Bought hinges, 30 mm long, join the acrylic panels of a robot's folding door, and behind each hinge leaf, on the panel's far side, something must take its screws and stop the joint from bending past flat. From the joint's centre line, the panel's edge is 0.5 mm away and two M3 screws pass 16 mm away, 8 mm either side of the hinge's middle, through 6.5 mm holes in panels 6 or 8 mm thick, ending level with the panel's far face. The joint opens 90° away from this side, the door's weight can press it past flat with 1.5 N m per hinge, the adjoining panel carries a second piece of the same form turned by 180°, and eight per robot make 1,600 a year.

Threads in acrylic would not last, so the screws need metal behind the panel. I mill each plate with its two bosses in one piece from 6061-T6, then tumble and anodise it.

The bosses are 6 mm across and 5.5 mm high. They are shorter than the thinner panel, so the screws clamp the acrylic, and the M3 threads run 6.3 mm deep, into the plate. The holes are blind and leave 1.7 mm of metal, so the outside stays closed.

The plate is 3.5 mm thick. Half its length reaches 5.7 mm across the joint as a tongue and the other half stops 6.3 mm short of it, so two plates turned by 180° interlock with 0.6 mm between them. Each tongue lies against the neighbouring panel: it lifts away as the joint opens, and blocks it past flat.

If one tongue took all 1.5 N m, it would carry 1,500 / 5.7 = 263 N. At the screws, 21.7 mm back, that gives 263 × 21.7 / (24 × 3.5² / 6) = 116 MPa, about half of yield. The notch's inside corner has a 2.5 mm radius for the cutter.

The part in FreeCAD (millimetres):

```python
"""Hinge plate."""

import FreeCAD as App
import Part
from FreeCAD import Vector

PITCH = {2: 0.4, 2.5: 0.45, 3: 0.5, 4: 0.7, 5: 0.8, 8: 1.25}
DOOR_T = 6
HINGE_L = 30
HINGE_W = 48
HINGE_HOLE = (16, 8)
HINGE_PLATE_T = 3.5

HINGE_HOLES = [Vector(HINGE_HOLE[0], y, 0) for y in (-HINGE_HOLE[1], HINGE_HOLE[1])]


def lift(places, height):
    return [p + Vector(0, 0, height) for p in places]


def boss(shape, places, d, height):
    return shape.multiFuse([Part.makeCylinder(d / 2, height, p) for p in places]).removeSplitter()


def drill(shape, places, d, depth):
    for p in lift(places, -depth):
        shape = shape.cut(Part.makeCylinder(d / 2, depth, p))
    return shape


def tap(shape, places, d, depth):
    """A blind thread, with the tap drill's run-on."""
    shape = drill(shape, places, d, depth)
    return drill(shape, places, d - PITCH[d], depth + 2 * PITCH[d])


def prism(corners, ends):
    """An outline of corners (x, y) or (x, y, radius), between two heights."""
    points = [Vector(c[0], c[1], ends[0]) for c in corners]
    face = Part.Face(Part.makePolygon(points + points[:1]))
    solid = face.extrude(Vector(0, 0, ends[1] - ends[0]))
    for x, y, r in (c for c in corners if len(c) == 3):
        middle = Vector(x, y, (ends[0] + ends[1]) / 2)
        solid = solid.makeFillet(r, [e for e in solid.Edges if e.CenterOfMass.distanceToPoint(middle) < 1e-4])
    return solid


step, gap, w, l = 6, 0.3, HINGE_W / 2, HINGE_L / 2
part = prism([(w, -l, 3), (w, l, 3), (gap - step, l), (gap - step, gap, 2), (gap + step, gap, 2.5), (gap + step, -l)], (-HINGE_PLATE_T, 0))
part = boss(part, HINGE_HOLES, 6, DOOR_T - 0.5)
part = tap(part, lift(HINGE_HOLES, DOOR_T - 0.5), 3, 6.3)

result = part
Part.show(result)
```
